Design the upright cross wall near the nose of a warehouse shelf carrier's welded chassis; 2,000 are needed a year. Heights are from the ground and widths from the centre line. The wall stands on a floor plate whose top is at 38 mm, between two side webs with inner faces at ±274 mm. Longitudinal ribs 8 mm thick, with tops at 80 mm, meet it from front and back, with inner faces at ±54 mm. It holds one end of a 20 mm pivot pin on the centre line at 90 mm. The pin carries up to 7 kN from the front castors, and a second plate 96 mm ahead shares that load. Two M6 tensioning screws pass through at ±35 mm, 92 mm high. Cables cross from 150 mm upward, indoors and dry.

The wall ties the two webs together and brings the pin's load into the ribs. I laser-cut it from 6 mm S355: 548 mm wide and 110 mm tall, so its top at 148 mm stays below the cables.

Even if it took the whole 7 kN, the pin would press on its hole with 7,000 / (20 x 6) = 58 MPa. The hole is finished after welding, in line with the second plate, because weld pull would otherwise tilt the pin. The laser cuts it at 18 mm, which leaves 1 mm all round to bore; cut at the finished 20 mm, it would leave none. I ask the second plate's designer to have its hole cut at 18 mm too, so that both are bored to 20 mm in one setting.

Two tabs, 30 mm wide and 6 mm deep at ±225 mm, drop into slots in the floor plate and set the wall's place for welding. The tensioning screws get 7 mm clearance holes.

Two slots of 150 x 54 mm remove about 0.7 kg. They start 90 mm from the centre line, which leaves 28 mm of solid plate beside each rib.

The model, in CadQuery:

```python
"""Front bulkhead."""

import cadquery as cq

FLOOR_Z = 30
FLOOR_T = 8
FLOOR_TOP = FLOOR_Z + FLOOR_T
WEB_T = 6
WEB_X = 274
FRONT_WALL_TOP = 148
TAB = 30
TAB_DEEP = 6
WALL_TABS = (-225, 225)
AXLE_Z = 90
PIN_D = 20
BORE_STOCK = 2  # on the diameter; the pin's hole is bored to PIN_D after welding
DRAW_SCREWS = [(x, 92) for x in (-35, 35)]  # x and y (height above the ground) of the tensioning screws


wall = (
    cq.Workplane("XY")
    .moveTo(0, (FLOOR_TOP + FRONT_WALL_TOP) / 2)
    .rect(2 * WEB_X, FRONT_WALL_TOP - FLOOR_TOP)
    .extrude(WEB_T)
    .pushPoints([(u, FLOOR_TOP - TAB_DEEP / 2) for u in WALL_TABS])
    .rect(TAB, TAB_DEEP)
    .extrude(WEB_T)
    .pushPoints([(-165, 95), (165, 95)])
    .slot2D(150, 54)
    .cutBlind(WEB_T)
    .pushPoints(DRAW_SCREWS)
    .circle(3.5)
    .cutBlind(WEB_T)
    .pushPoints([(0, AXLE_Z)])
    .circle((PIN_D - BORE_STOCK) / 2)
    .cutBlind(WEB_T)
)

result = wall
```
